A lidar looks out of a slot that runs across the front of a transport robot and round both corners. You design the slot's lower lining with its rear closure. It belongs to the front cover.

Measurements are from the robot's middle and the floor, front negative. The cover's inside lies at x = ±213.5 and y = −330.5, with corners of 43.5 mm radius, and its edge below the slot is at z = 221. The slot's ceiling is a 1 mm sheet with its underside at z = 270 and its rear edge at y = −138.

The lidar stays on the chassis. Its body is 65 mm wide and 70 long, centred at y = −241, with its top at z = 224; it sees at z = 232 to 256. The cover is drawn off forward with your piece in it. A separate filler on the chassis will close whatever gap you leave behind the lidar. The only load is a hand with a cloth. 200 a year.

Since the lidar's body rises 3 mm above the slot's lower edge, the lining must go round it and still slide off forward. So the floor has a notch that is open to the rear. It is 68 mm wide, 1.5 mm clear of the body on each side, and starts 1.5 mm ahead of it. The notch runs on through the back wall, as otherwise that wall would strike the lidar on its way forward.

The piece is 1 mm DC01, laser-cut, with the back wall folded up. With only a wiping hand to carry, and support from the cover along its front and sides, it needs no more.

The floor's top is at z = 221, level with the cover's edge and 11 mm below the lidar's view. Its outline follows the cover's inside with a gap of 0.1 mm for the weld, corners included. The wall's front face is at y = −138, where the ceiling ends, and it rises to 271, level with the ceiling's top. The two meet there in a plain seam.

The model, in CadQuery:

```python
"""Slot floor. Its notch is open to the rear, so that the front cover slides off past the lidar."""

import cadquery as cq

half_w, half_l, corner_r = 215, 332, 45
skin = 1.5
weld_gap = 0.1
deck_z = 340
deck_t = 5
top_z = deck_z - deck_t
inner_w, inner_l, inner_r = half_w - skin, half_l - skin, corner_r - skin
slot_low, slot_high, slot_end = 221, 270, -138
lining_t = 1
lidar_y = -241
lidar_body = (65, 70, 58)
lidar_play = 1.5

# The plan inside a cover
lining = (
    cq.Workplane("XY")
    .rect(2 * (inner_w - weld_gap), 2 * (inner_l - weld_gap))
    .extrude(top_z)
    .edges("|Z")
    .fillet(inner_r - weld_gap)
)

half = lidar_body[0] / 2 + lidar_play
notch_y = lidar_y - lidar_body[1] / 2 - lidar_play
notch = (
    cq.Workplane("XY")
    .center(0, notch_y / 2)
    .rect(2 * half, -notch_y)
    .extrude(top_z)
    .edges("|Z")
    .fillet(4)
)

# The section of the bent sheet, with one thickness inside its bend
floor = (
    cq.Workplane("YZ")
    .moveTo(-half_l, slot_low - lining_t)
    .lineTo(slot_end - lining_t, slot_low - lining_t)
    .tangentArcPoint((2 * lining_t, 2 * lining_t))
    .lineTo(slot_end + lining_t, slot_high + lining_t)
    .lineTo(slot_end, slot_high + lining_t)
    .lineTo(slot_end, slot_low + lining_t)
    .tangentArcPoint((-lining_t, -lining_t))
    .lineTo(-half_l, slot_low)
    .close()
    .extrude(half_w, both=True)
    .intersect(lining)
    .cut(notch)
)

result = floor
```
